A motor shaft drives the wave generator of a small robot gear through this hub. The generator's cam floats sideways on it, driven by a sliding ring. The datum is the hub face on which that ring lies; heights are positive toward the motor.

- Shaft: 8 mm, with a 3 mm key. The hub must stay put along it under about 60 N.
- Sliding ring: 30 mm across, with two jaws 17.00 mm apart that reach 1.5 mm below the datum. Its bore is 15.8 mm.
- Above it: cam, bore 15.4 mm, from 2.0 to 9.6 mm; then a washer, 15.1 mm bore, 1 mm thick.
- A DIN 471 circlip, 15 x 1 mm, keeps the stack on with 0.2 mm of end play.
- Screw heads stand 5.3 mm below the datum. Room above: 21 mm.
- Torque 0.51 N·m at peak. Play at the jaws 0.02 mm, because it shows as backlash.
- 3,000 a year.

The 15 mm body leaves the cam 0.2 mm of float on each side and suits the circlip. At its inner end a foot carries the sliding ring. The foot is 30 mm across, as wide as the ring, because a long flat turns a given play into less angle. Its two flats are 16.98 mm apart, which gives 0.02 mm in the jaws; they are ground to suit the ring. The foot is 1.6 mm thick, so the 1.5 mm jaws do not reach past it.

The circlip's groove places the clip at 10.8 mm, 0.2 mm above the washer. Beyond it the body runs on to 16.2 mm to hold an M3 set screw, which bears on the shaft and takes the axial push.

The material is 42CrMo4, turned and milled. The keyway runs the whole length, so it can be broached. At the circlip groove 1.5 mm of wall remains over its corners.

CAD program (build123d, mm):

```python
"""Input hub. Keyed hub of the Oldham form; z = 0 is its inner end."""

from dataclasses import dataclass
from build123d import *

EDGE = 0.3  # lead-in chamfer
SLIDE = 0.02  # play of each Oldham slide, ground off the tongue to suit its slider, within 0.005
ADDENDUM = 0.6
TOOTH_LEAD_DEPTH = 1.2
EXTRA_TEETH = 2
FLANGE_HOLES = 6  # plain ones, and as many tapped ones between them
MOTOR_PILOT_H = 2
RING_STRETCH = 0.2  # on the diameter: keeps an O-ring on its seat until the host's plate squeezes it
SPIGOT_WALL = 1.5
BEARING_Z = 16.5  # joint with the circular spline
SPLIT_GLAND_W = 1.1
SEAL_SECTION = 4.5
BOSS_Z = 12.5  # seat of the flexspline
OUTPUT_HOLES = 6  # as many cup screws and dowels, which carry the torque together
DOWEL_L = 6
DOWEL_PCD = 15.2
DOWEL_DROP = 0.4  # below the clamp ring, which traps it
CUP_DROP = 0.1  # rim below the motor pilot
CLAMP_EDGE_R = 1.5  # from the edge of the cup's boss the rim curves clear of the diaphragm, and stands out past the screw heads
INPUT_BORE = 8  # H7
KEY_W = 3  # DIN 6885 keyway 3 x 1.4
KEY_DEPTH = 1.4
CAM_SHOULDER_H = 0.3
CAM_LIP_T = 1  # stops the cage before its horns leave the balls
HUB_D = 15
HUB_L = 17.8
HUB_FOOT_D = 30
HUB_FOOT_T = 1.6
HUB_FLATS = 17
END_PLAY = 0.2  # of the stack between the hub's foot and the circlip
SLIDER_WEB = 2
WASHER_T = 1
CLIP_GROOVE_D = 14.3  # DIN 471, 15 x 1
CLIP_GROOVE_W = 1.1
CLIP_T = 1
SET_SCREW = 3
SET_SCREW_DROP = 2.2  # below the hub's end
SET_SCREW_ANGLE = 160  # from the keyway


@dataclass
class Size:
    """What differs between the frame sizes."""

    name: str
    ratio: int
    module: float
    rated_nm: float
    peak_nm: float
    axial_n: float
    grams: int
    flange_d: float
    flange_t: float
    flange_pcd: float
    hole_edge: float
    face_z: float
    motor_pilot_d: float
    body_pilot_d: float
    body_pilot_h: float
    face_groove_d: float
    cup_room_d: float
    tooth_w: float
    race_d: float
    collar_d: float
    bearing_pcd: float
    bearing_screws: int
    track_d: float
    rollers: int
    register_d: float
    split_ring_bore: float
    land_d: float
    output_ring_bore: float
    output_cord: float
    output_step_h: float
    output_bore: float
    output_pcd: float
    output_screw: int
    output_tap_depth: float
    cup_pcd: float
    cup_screw_l: float
    cup_bore: float
    cup_wall: float
    boss_d: float
    boss_t: float
    clamp_t: float
    cam_d: float
    cam_z: float
    wave_w: float
    ball_d: float
    at: tuple
    housing_angle: float
    bearing_angle: float
    key_angle: float

    def __post_init__(self):
        self.cup_teeth = EXTRA_TEETH * self.ratio
        self.ring_teeth = self.cup_teeth + EXTRA_TEETH
        self.cup_tip_d = self.module * (self.cup_teeth + 2 * ADDENDUM)
        self.cup_nose_d = self.cup_tip_d - 2 * TOOTH_LEAD_DEPTH * self.module
        self.ring_tip_d = self.module * (self.ring_teeth - 2 * ADDENDUM)
        self.face_h = self.face_z - BEARING_Z
        self.skirt_h = self.face_h - self.flange_t
        self.housing_h = self.face_h + MOTOR_PILOT_H
        self.spigot_d = self.cup_room_d + 2 * SPIGOT_WALL
        self.seal_d = self.land_d + 2 * SEAL_SECTION
        self.split_rib_d = self.register_d - 2 * SPLIT_GLAND_W
        self.output_face_d = self.output_ring_bore + RING_STRETCH
        self.cup_l = self.face_z + MOTOR_PILOT_H - CUP_DROP - BOSS_Z
        self.floor_z = BOSS_Z + self.boss_t
        self.dowel_seat = DOWEL_L + DOWEL_DROP - self.boss_t
        self.clamp_d = self.boss_d + 2 * CLAMP_EDGE_R
        self.clamp_bore = self.output_bore - 2 * SPIGOT_WALL
        self.ball_pcd = (self.cam_d + self.cup_bore) / 2
        self.wave_z = self.cam_z - self.wave_w  # the cam's shoulder
        # The cup flares from its floor: this rise of the cam at the balls bends the mouth out by one module
        self.lobe = round(self.module * (self.wave_z + self.wave_w / 2 - self.floor_z) / (self.cup_l - self.boss_t), 2)
        # The cup is timed to the cam, so that its teeth stand in the ring's gaps at both lobes
        self.output_angle = self.housing_angle - (self.key_angle - self.housing_angle) / self.ratio
        # Hole circles: diameter, count, first angle
        self.plain_holes = (self.flange_pcd, FLANGE_HOLES, 0)
        self.tapped_holes = (self.flange_pcd, FLANGE_HOLES, 180 / FLANGE_HOLES)
        self.bearing_holes = (self.bearing_pcd, self.bearing_screws, self.bearing_angle)
        self.join_holes = (self.bearing_pcd, self.bearing_screws // 2, self.bearing_angle + 180 / self.bearing_screws)
        self.output_holes = (self.output_pcd, OUTPUT_HOLES, 0)
        self.dowel_holes = (DOWEL_PCD, OUTPUT_HOLES, 0)
        self.cup_holes = (self.cup_pcd, OUTPUT_HOLES, 180 / OUTPUT_HOLES)


S14 = Size(
    name="14", ratio=100, module=0.175,
    rated_nm=10, peak_nm=36, axial_n=3000, grams=520,
    flange_d=73, flange_t=7, flange_pcd=65, hole_edge=0.1, face_z=34, face_groove_d=47.6,
    motor_pilot_d=38, body_pilot_d=56, body_pilot_h=3.5,  # pilots h7
    race_d=55, bearing_pcd=49, bearing_screws=8,
    collar_d=42.5, track_d=35, rollers=36, register_d=44, split_ring_bore=42, land_d=31,
    output_ring_bore=29, output_cord=0.5, output_step_h=0.4,
    output_bore=11, output_pcd=23, output_screw=4, output_tap_depth=8,
    cup_room_d=38, tooth_w=7, cup_wall=0.25, boss_d=23, boss_t=2.4, clamp_t=2, cup_pcd=17, cup_screw_l=12,
    cup_bore=33.9, cam_d=25.1, cam_z=35.8, wave_w=6.3, ball_d=3.175,
    at=(0, 0, 0), housing_angle=18, bearing_angle=0, key_angle=-107,
)
CAM_BACK = CAM_SHOULDER_H + CAM_LIP_T  # from the cam's shoulder to its inner face
SLIDER_Z = S14.wave_z - CAM_BACK - SLIDER_WEB
HUB_Z = SLIDER_Z - HUB_FOOT_T
CLIP_Z = S14.cam_z + WASHER_T + END_PLAY
CLIP_GROOVE_H = CLIP_Z + CLIP_T - CLIP_GROOVE_W - HUB_Z  # on the hub
HUB_SCREW = (SET_SCREW_ANGLE, HUB_L - SET_SCREW_DROP)


def half_section(*corners):
    """The section of a turned piece, from corners (diameter, z) or (diameter, z, chamfer or fillet, size)."""
    with BuildSketch(Plane.XZ) as half:
        with BuildLine():
            Polyline([(d / 2, z) for d, z, *_ in corners], close=True)
        make_face()
        for d, z, finish, size in sorted((c for c in corners if len(c) == 4), key=lambda c: c[3]):
            finish(half.vertices().sort_by_distance((d / 2, z, 0))[0], size)
    return half.sketch


def keyway(z):
    """A sketch of the input keyway, toward +x."""
    with BuildSketch(Plane.XY.offset(z)) as sketch:
        Rectangle(INPUT_BORE / 2 + KEY_DEPTH, KEY_W, align=(Align.MIN, Align.CENTER))
    return sketch.sketch


def set_screw_plane(screw, r):
    """Square to a set screw, r from the input axis, looking outward."""
    angle, height = screw
    way = Vector(1, 0, 0).rotate(Axis.Z, angle)
    return Plane(way * r + Vector(0, 0, height), z_dir=way)


def hub_section():
    return half_section(
        (INPUT_BORE, 0, chamfer, EDGE),
        (HUB_FOOT_D, 0, chamfer, EDGE),
        (HUB_FOOT_D, HUB_FOOT_T, chamfer, EDGE),
        (HUB_D, HUB_FOOT_T),
        (HUB_D, HUB_L, chamfer, EDGE),
        (INPUT_BORE, HUB_L, chamfer, EDGE),
    )


with BuildPart() as hub:
    revolve(hub_section(), Axis.Z)
    # Circlip groove
    with BuildSketch(Plane.XY.offset(CLIP_GROOVE_H)):
        Circle(HUB_FOOT_D / 2)
        Circle(CLIP_GROOVE_D / 2, mode=Mode.SUBTRACT)
    extrude(amount=CLIP_GROOVE_W, mode=Mode.SUBTRACT)
    # Two flats drive the slider
    with BuildSketch():
        Rectangle(2 * HUB_FOOT_D, HUB_FOOT_D)
        Rectangle(HUB_FLATS - SLIDE, HUB_FOOT_D, mode=Mode.SUBTRACT)
    extrude(amount=HUB_FOOT_T, mode=Mode.SUBTRACT)
    extrude(keyway(0), HUB_L, mode=Mode.SUBTRACT)
    with BuildSketch(set_screw_plane(HUB_SCREW, 0)):
        Circle(SET_SCREW / 2)
    extrude(amount=HUB_D, mode=Mode.SUBTRACT)

result = hub.part
```
